- Holds a small servo motor in a robot's forearm and lets it slide to tighten its belt. Two are used, on opposite sides, as mirror images.
- Datum: motor axis; x toward the driven pulley, z up.
- Motor: 60 mm square flange, 6 mm thick, 50 mm pilot, four 4.5 mm holes on a 70 mm circle, 1.45 kg.
- The motor hangs in a window of the forearm's wall, x ±37 and z about ±32. The wall is flat beyond it.
- Driven pulleys: at (224, −77) on one side and (302, −77) on the other. The motor pulleys have 30 and 20 teeth of 3 mm pitch.
- Belt pull up to 200 N, plus tension. About 4 mm of travel along x.
- A key must reach the fixings with the belt on.
- 600 a year.

One flat plate can serve both sides if it works either way up. I laser cut it from 4 mm steel, tap it right through for the motor's four M4 screws, and zinc plate it. For the second side it is simply turned over.

The body is 60 mm square with a 50.2 mm hole for the pilot. It is narrower than the window, so two ears carry it on the wall, each with a slot 4.5 mm wide that gives 4 mm of travel. Two M4 screws at about 3 kN hold 2 × 3,000 × 0.15 = 900 N, well over the belt's pull.

The ears aren't level. The belt slopes down toward its driven pulley, and a front screw at motor height would lie under the upper strand. I drop the front ear 12 mm, which puts its screw between the strands where a key gets in, and raise the rear one as much.

The part in build123d (millimetres):

```python
"""Wrist motor plate, drawn flat: x toward the driven pulley, y up (the brief's z), thickness along z."""

import math
from typing import NamedTuple
from build123d import *

PLATE_T = 4
PITCH = {3: 0.5, 4: 0.7, 5: 0.8, 6: 1, 8: 1.25, 10: 1.5, 12: 1.75, 16: 2}
TAP_DRILL = {3: 2.5, 4: 3.3, 5: 4.2, 6: 5, 8: 6.8, 10: 8.5, 12: 10.2, 16: 14}
CLEARANCE = {3: 3.4, 4: 4.5, 5: 5.5, 6: 6.6, 8: 9, 10: 11, 12: 13.5, 16: 18}
COUNTERBORE = {3: 6, 4: 8, 5: 10, 6: 11, 8: 15, 10: 18, 12: 20}
WAYS = {"+X": Vector(1, 0, 0), "-X": Vector(-1, 0, 0), "+Y": Vector(0, 1, 0), "-Y": Vector(0, -1, 0), "+Z": Vector(0, 0, 1), "-Z": Vector(0, 0, -1)}
MIDDLE = [(0, 0)]


def polar(r, angle, centre=(0, 0)):
    return centre[0] + r * math.cos(math.radians(angle)), centre[1] + r * math.sin(math.radians(angle))


def ring(r, count, start=0, centre=(0, 0)):
    return [polar(r, start + 360 * k / count, centre) for k in range(count)]


def point(axis, level, spot=(0, 0)):
    """A spot is (y, z) across X, (x, z) across Y and (x, y) across Z."""
    u, v = spot
    return Vector(*{"X": (level, u, v), "Y": (u, level, v), "Z": (u, v, level)}[axis[-1]])


def seat(way, level, spot=(0, 0), turn=0):
    """The place of a round piece whose own z points that way."""
    return Plane(point(way, level, spot), x_dir=(0, 1, 0) if way[1] == "X" else (1, 0, 0), z_dir=WAYS[way]).location * Rot(0, 0, turn)


def wrap(circles, inset=0):
    """A face inside a line that runs anticlockwise round circles (u, v, r); r is negative in a hollow."""
    circles = [(Vector(u, v), r - inset) for u, v, r in circles]
    runs = []
    for (a, ra), (b, rb) in zip(circles, circles[1:] + circles[:1]):
        along, lean = (b - a).normalized(), (ra - rb) / (b - a).length
        out = along * lean + Vector(along.Y, -along.X) * math.sqrt(1 - lean**2)
        runs.append((a + out * ra, b + out * rb))
    edges = []
    for (start, end), (onward, _) in zip(runs, runs[1:] + runs[:1]):
        edges.append(Edge.make_line(start, end))
        if (onward - end).length > 1e-6:
            edges.append(Edge.make_tangent_arc(end, end - start, onward))
    return Face(Wire(edges))


def rounded(corners):
    """A face inside a polygon; a corner (u, v, r) is rounded, or chamfered if r is negative."""
    spots = [Vector(*c[:2]) for c in corners]
    if sum(a.cross(b).Z for a, b in zip(spots, spots[1:] + spots[:1])) < 0:
        return rounded(corners[::-1])
    circles = []
    for k, corner in enumerate(corners):
        r = corner[2] if len(corner) > 2 else 0
        back, on = (spots[k - 1] - spots[k]).normalized(), (spots[(k + 1) % len(spots)] - spots[k]).normalized()
        if r < 0:
            circles += [(*tuple(spots[k] - way * r)[:2], 0) for way in (back, on)]
        else:
            centre = spots[k] + (back + on) * (r / abs(on.cross(back).Z) if r else 0)
            circles.append((centre.X, centre.Y, math.copysign(r, on.cross(back).Z)))
    return wrap(circles)


def turned(profile, axis="Z", spot=(0, 0)):
    """A body of revolution from corners (radius, level) or (radius, level, fillet)."""
    return seat("+" + axis, 0, spot) * Solid.revolve(Plane.XZ * rounded(profile), 360, Axis.Z)


class Cut(NamedTuple):
    """Round features that enter from one side: drill, tap, ream, sink (flat bottom) or bore."""

    kind: str
    way: Vector  # out of the metal
    mouths: list
    d: float
    depth: float
    lead: float = 0  # chamfer at the mouth
    through: bool = False
    fine: float = 0  # the pitch of a fine thread

    def pitch(self):
        return self.fine or PITCH[self.d]

    def core(self):
        """The drill that goes before a tap or reamer."""
        if self.kind == "ream":
            return self.d - (0.5 if self.d > 13 else 0.2)
        return self.d - self.fine if self.fine else TAP_DRILL[self.d]

    def drilled(self):
        return self.depth + (0 if self.through or self.kind not in ("tap", "ream") else 3 * self.pitch() if self.kind == "tap" else 2)

    def solids(self):
        r, lead = self.d / 2, self.lead
        profile = [(0, 0), (r + lead, 0), (r, -lead)] if lead else [(0, 0), (r, 0)]
        profile.append((r, -self.depth))
        if self.drilled() > self.depth:
            profile += [(self.core() / 2, -self.depth), (self.core() / 2, -self.drilled())]
        tool = turned([*profile, (0, -self.drilled())])
        return [Plane(mouth, z_dir=self.way).location * tool for mouth in self.mouths]

    def within(self, place):
        """The same features in the coordinates of a piece that stands at that place."""
        back = place.inverse()
        move = lambda p: (back * Pos(p)).position
        return self._replace(way=move(self.way) - move(Vector()), mouths=[move(p) for p in self.mouths])

    def from_behind(self):
        return self._replace(way=-self.way, mouths=[p - self.way * self.depth for p in self.mouths])


def cut(kind, way, mouth, floor, d, spots=MIDDLE, **more):
    return Cut(kind, WAYS[way], [point(way, mouth, s) for s in spots], d, abs(mouth - floor), **more)


def machine(cuts):
    """Takes the features out of the piece that is being built."""
    add([solid for feature in cuts for solid in feature.solids()], mode=Mode.SUBTRACT)


class Screws(NamedTuple):
    """Cap screws whose heads lie that way from the tapped face, which is at the level."""

    size: int
    length: int
    way: str
    level: float
    spots: list
    grip: float
    sunk: float = 0
    washer: tuple = ()  # bore, outside, thickness; it is part of the grip

    def above(self, height):
        return self.level + height * (1 if self.way[0] == "+" else -1)

    def clear(self):
        top = self.above(self.grip + self.sunk)
        hole = cut("drill", self.way, top, self.level, CLEARANCE[self.size], self.spots, through=True)
        kind, wide, floor = ("bore", self.washer[1] + 1, self.grip - self.washer[2]) if self.washer else ("sink", COUNTERBORE[self.size], self.grip)
        return [hole, cut(kind, self.way, top, self.above(floor), wide, self.spots)] if self.sunk else [hole]

    def tapped(self, through=0):
        depth = through or math.ceil(self.length - self.grip + 1.5 * PITCH[self.size])
        return [cut("tap", self.way, self.level, self.above(-depth), self.size, self.spots, through=bool(through))]

    def places(self, height=None):
        return [seat(self.way, self.above(self.grip if height is None else height), s) for s in self.spots]


class Motor(NamedTuple):
    """AC servo motor: the flange face lies on z = 0, the shaft points to +z."""

    frame: float
    flange: float
    pilot: float
    circle: float  # of its four screws
    screw: int
    lengths: tuple  # stator, brake, encoder
    shaft: float
    shoulder: float  # where the shaft's seat begins
    reach: float
    key: tuple  # width, length; none: a flat
    rotor: tuple  # diameter, length
    plug: tuple  # diameter, height
    angled: bool = False  # low plugs, whose leads leave along the motor's side, toward +y

    def spots(self, centre=(0, 0)):
        return ring(self.circle / 2, 4, 45, centre)


MOTOR_60 = Motor(60, 6, 50, 70, 4, (62, 30, 20), 11, 4, 25, (), (28, 34), (12, 6), True)
PLATE_EARS, PLATE_SLOT = 45, 4
EAR_DROP = 12  # it brings the front screw of a wrist motor's plate between the belt's strands, where the key reaches it
SMALL_MOTOR_SCREWS = Screws(4, 10, "-Z", 0, MOTOR_60.spots(), MOTOR_60.flange)  # in the motor's own frame


def motor_plate_outline(drop, centre=(0, 0), grow=0, over=0):
    (x, z), half, ear = centre, MOTOR_60.frame / 2 - 5, 7
    side = half + over
    return wrap([(x - half, z - side, 5), (x + half, z - side, 5), (x + PLATE_EARS + 2, z - drop, ear), (x + half, z + side, 5), (x - half, z + side, 5), (x - PLATE_EARS - 2, z + drop, ear)], -grow)


MOTOR_PLATE_HOLES = SMALL_MOTOR_SCREWS.tapped(through=PLATE_T)
drop = EAR_DROP
slot_angle = 0
over = 0

with BuildPart() as plate:
    with BuildSketch():
        add(motor_plate_outline(drop, over=over))
        Circle(MOTOR_60.pilot / 2 + 0.1, mode=Mode.SUBTRACT)
        with Locations((PLATE_EARS, -drop), (-PLATE_EARS, drop)):
            SlotCenterToCenter(PLATE_SLOT, CLEARANCE[4], slot_angle, mode=Mode.SUBTRACT)
    extrude(amount=PLATE_T)
    machine(MOTOR_PLATE_HOLES)

result = plate.part
```
